Forty times a year, a lead or fuse has to be joined to the end of an 18650 cell without heating the cell with a soldering iron. The cell is 18.4 mm in diameter; its positive end has an 8 mm flat cap inside an insulating ring of 10 mm bore. Measured up from the cell's axis, the wire (0.6 mm) arrives at 11.5 mm, square to the cell's end, and an insulating hood leaves a pocket 7.4 mm wide and 3.6 mm deep, with its roof at 13.4 mm. Between cell and holder there is 0.65 mm for the piece. It carries up to 2.8 A.

The wire is soldered first, away from the cell, and the tab is then spot-welded on, so the cell never sees the iron. Nickel silver strip suits both: it takes solder, and its resistance puts the weld's heat where it is wanted. Laser cutting needs no die for forty pieces.

The strip is flat, 0.3 mm thick and 6 mm wide, so its foot fits on the 8 mm cap, and above that it crosses the insulating ring. It runs from 3 mm below the axis to 13 mm above, just under the hood's roof. The 0.7 mm hole at 11.5 mm has its middle 2.3 mm above the can's edge. From the axis to the hole the resistance is 0.3 µΩm x 11.5 mm / 1.8 mm² = 1.9 mΩ, or 15 mW at 2.8 A. Corners are rounded by 1 mm.

CAD program (FreeCAD, mm):

```python
"""Terminal tab. A strip that is spot-welded to a cell's end, after its lead has been soldered into its tongue."""

import FreeCAD as App
import Part
from FreeCAD import Vector

STRIP_T, STRIP_W, STRIP_TONGUE, TONGUE_HOLE, TONGUE_HOLE_Z = 0.3, 6, 13, 0.7, 11.5  # the tongues are soldered clear of the cells


def rounded(points):
    """A plate through (x, y) or (x, y, corner radius) points."""
    corners = [Vector(p[0], p[1], 0) for p in points]
    plate = Part.Face(Part.makePolygon(corners + corners[:1])).extrude(Vector(0, 0, STRIP_T))
    for x, y, r in (p for p in points if len(p) == 3):
        middle = Vector(x, y, STRIP_T / 2)
        plate = plate.makeFillet(r, [e for e in plate.Edges if e.CenterOfMass.distanceToPoint(middle) < 1e-4])
    return plate


def strip(outline):
    """A tab of this outline, with a hole in its tongue for a lead."""
    hole = Part.makeCylinder(TONGUE_HOLE / 2, STRIP_T + 2, Vector(0, TONGUE_HOLE_Z, -1))
    return rounded(outline).cut(hole)


w = STRIP_W / 2

result = strip([(-w, -w, 1), (w, -w, 1), (w, STRIP_TONGUE, 1), (-w, STRIP_TONGUE, 1)])
Part.show(result)
```
